When a rock drill backs out of a furnace, a hinged catch must pull its steel along. Two arms, one each side of the drill, carry the catch's crosspiece. From the pivot's axis, the crosspiece lies 83 to 98.9 mm ahead, and its upright flank runs from 22 mm below to about pivot height. The pivot is a screw with a 12 mm shoulder, which leaves 10 mm between the drill's side and the screw's head. Two dimples in the drill's side, 21 mm from the pivot and 110° apart, mark shut and open, and the catch must stay put in both. A stuck steel loads each arm with 3.3 kN, with hammer blows on top. The yearly need is forty.

The arm is a tension link that gets hammered, so I cut it by laser from 9.5 mm wear steel at 450 HB. It resists peening round the pivot and can still be welded to the crosspiece. The thickness leaves about 0.5 mm of side play under the screw's head.

It is 121 mm long and ends flush with the crosspiece's front. Round the pivot it is 44 mm high. The 12.1 mm hole leaves 304 mm² there, or 11 MPa, and the shoulder bears on it at 29 MPa. That low stress is what lets it live with blows.

Ahead of the pivot the top edge slopes down to 8 mm above the axis, because the crosspiece offers no flank to weld higher up. The rear corners have 20 mm radii, so they swing clear.

An M10 thread 21 mm from the pivot takes a ball plunger, which drops into the dimples. Both arms have it, so left and right are one piece.

The model, in CadQuery:

```python
"""Latch arm."""

import cadquery as cq

T10 = 9.53
T16 = 15.88
COLLAR_L = 13
LATCH_Y = 50
LATCH_FLOAT = 20
LATCH_LOW = -22
LATCH_KNEE = 30
LATCH_DETENT_R = 21
LATCH_FRONT = LATCH_Y + COLLAR_L + LATCH_FLOAT


def make_latch_arm():
    end = LATCH_FRONT + T16
    return (
        cq.Workplane("XY")
        .polyline([
            (LATCH_LOW, LATCH_LOW),
            (end, LATCH_LOW),
            (end, 8),
            (LATCH_KNEE, -LATCH_LOW),
            (LATCH_LOW, -LATCH_LOW),
        ])
        .close()
        .extrude(T10)
        .edges("|Z and <X")
        .fillet(20)
        .faces(">Z")
        .workplane(origin=(0, 0, 0))
        .hole(2 * 6.05)
        .pushPoints([(LATCH_DETENT_R, 0)])
        .hole(10)
    )


result = make_latch_arm()
```
